- Closes one end of an air cylinder, lets the air in, stops the piston and carries the cylinder in its bracket.
- Datum: the shoulder that meets the bracket. The bracket is up to 4 mm thick with a 26 mm hole; an M26 x 1.5 nut, 8 mm thick, clamps it. 20 mm is free beyond the datum.
- The tube's end face is 15 mm behind the datum. It is 27.8 mm outside, threaded M26 x 0.5 for 8.2 mm, then 25.5 mm wide to 9.7 mm. The cover is screwed home in it at 15 N m, on activator and high-strength anaerobic sealant, which seals and locks the thread.
- The piston's damper, 23.5 mm across, must stop 24 mm behind the datum with up to 780 N. Past the damper's face stand a 16 mm washer, an M8 nut to 8.2 mm and an 8 mm shaft to 10.3 mm.
- Air: R1/8 fitting from the side, 196 cm³/s, 10.5 bar proof.
- A slider 46 mm square, with a 37 mm mouth, can overrun the tube-side end by 2 mm.
- 6,000 a year.

Nearly everything here is round about one axis, so I turn it from 6061 bar, then mill the flats and the port. Nickel plating protects it.

The body is 33.5 mm across, which clears the slider's mouth by 1.75 mm all round. The nose is 13 mm long: a 4 mm bracket and the 8 mm nut leave 1 mm over. Its relief groove is 2.5 mm wide, so a 4 mm bracket still centres on the thread; one under 2.5 mm would not.

The spigot is 9 mm long and its face is the piston's stop. A 25.2 mm pilot starts the fine thread square. Inside, a recess 17 mm wide and 9.5 mm deep takes washer and nut, and a 10 mm gallery behind it takes the shaft's tip.

The port is a parallel Rp 1/8, which an R1/8 fitting seals in. A 3 mm orifice joins it to the gallery; the air passes at 28 m/s. The port's axis is 7.5 mm behind the datum, and an overrunning slider comes to 13 mm, which leaves 5.5 mm. So the fitting must be under 11 mm across, corners included, or the slider strikes it: choose a slim round one with a hexagon socket. Flats 30 mm apart let a spanner hold the cover while the bracket's nut is tightened.

The model, in CadQuery:

```python
"""End cover. Closes the tube, carries the port and the mounting nose; the spigot's face stops the piston."""

from math import radians, tan
import cadquery as cq

EDGE = 0.3  # broken edge
COVER_D, COVER_L, COVER_CHAMFER = 33.5, 15, 0.7
FLATS_AF, FLATS_L = 30, 12
NOSE_D = 26
NOSE_L = 13
NOSE_CHAMFER = 1.2
NOSE_RELIEF_D, NOSE_RELIEF_W = 23.8, 2.5  # narrower than a foot is thick, so that the foot centres on the thread
PORT_D = 9.73
PORT_DEPTH = 8.3
PORT_AT, PORT_MOUTH_D = 7.5, 11.4
PORT_DRILL_D, PORT_DRILL_DEPTH = 8.6, 9.7
DRILL_POINT = 140
ORIFICE_D = 3
SPIGOT_D = 26
SPIGOT_L = 9
SPIGOT_RELIEF_D, SPIGOT_RELIEF_W = 25.1, 1.5
PILOT_D, PILOT_L = 25.2, 1.2  # enters the tube's core first, and starts the thread square
RECESS_D, RECESS_DEPTH = 17, 9.5  # takes the piston's washer and nut
GALLERY_D, GALLERY_DEPTH = 10, 19  # leads the air from the orifice to the recess


def point_length(d):
    """Length of a drill's cone."""
    return d / 2 / tan(radians(DRILL_POINT / 2))


def rims(part, d, *heights):
    """The circular edges of diameter d about the z axis at these heights."""
    return part.edges("%CIRCLE").filter(
        lambda e: abs(2 * e.radius() - d) < 1e-4 and any((e.Center() - cq.Vector(0, 0, z)).Length < 1e-4 for z in heights))


def tapped_hole(d, depth, drill_d, drill_depth, mouth_d):
    """The room of a blind, countersunk, tapped hole, from z = 0 downward."""
    return (
        cq.Workplane("XZ")
        .polyline([(0, 0), (0, -drill_depth - point_length(drill_d)), (drill_d / 2, -drill_depth), (drill_d / 2, -depth),
                   (d / 2, -depth), (d / 2, (d - mouth_d) / 2), (mouth_d / 2, 0)])
        .close()
        .revolve(360, (0, 0, 0), (0, 1, 0))
    )


stop_z = -COVER_L - SPIGOT_L
pilot_z = stop_z + PILOT_L
port = tapped_hole(PORT_D, PORT_DEPTH, PORT_DRILL_D, PORT_DRILL_DEPTH, PORT_MOUTH_D)
cover = (
    cq.Workplane("XZ")
    .polyline([(0, NOSE_L), (0, stop_z + GALLERY_DEPTH + point_length(GALLERY_D)),
               (GALLERY_D / 2, stop_z + GALLERY_DEPTH), (GALLERY_D / 2, stop_z + RECESS_DEPTH),
               (RECESS_D / 2, stop_z + RECESS_DEPTH), (RECESS_D / 2, stop_z),
               (PILOT_D / 2, stop_z), (PILOT_D / 2, pilot_z),
               (SPIGOT_D / 2, pilot_z + (SPIGOT_D - PILOT_D) / 2), (SPIGOT_D / 2, -COVER_L - SPIGOT_RELIEF_W),
               (SPIGOT_RELIEF_D / 2, -COVER_L - SPIGOT_RELIEF_W), (SPIGOT_RELIEF_D / 2, -COVER_L),
               (COVER_D / 2, -COVER_L), (COVER_D / 2, 0),
               (NOSE_RELIEF_D / 2, 0), (NOSE_RELIEF_D / 2, NOSE_RELIEF_W),
               (NOSE_D / 2, NOSE_RELIEF_W), (NOSE_D / 2, NOSE_L)])
    .close()
    .revolve(360, (0, 0, 0), (0, 1, 0))
)
cover = rims(cover, COVER_D, 0, -COVER_L).chamfer(COVER_CHAMFER)
cover = rims(cover, NOSE_D, NOSE_L).chamfer(NOSE_CHAMFER)
cover = rims(cover, PILOT_D, stop_z).add(rims(cover, RECESS_D, stop_z)).chamfer(EDGE)

# Spanner flats
flats = cq.Workplane("XY").rarray(1, FLATS_AF + COVER_D, 1, 2).rect(COVER_D, COVER_D).extrude(-FLATS_L)
cover = cover.cut(flats)

# Port, and the orifice down to the gallery
orifice = cq.Workplane("YZ", origin=(0, 0, -PORT_AT)).circle(ORIFICE_D / 2).extrude(COVER_D / 2)
cover = (
    cover
    .cut(port.rotate((0, 0, 0), (0, 1, 0), 90).translate((COVER_D / 2, 0, -PORT_AT)))
    .cut(orifice)
)

result = cover
```
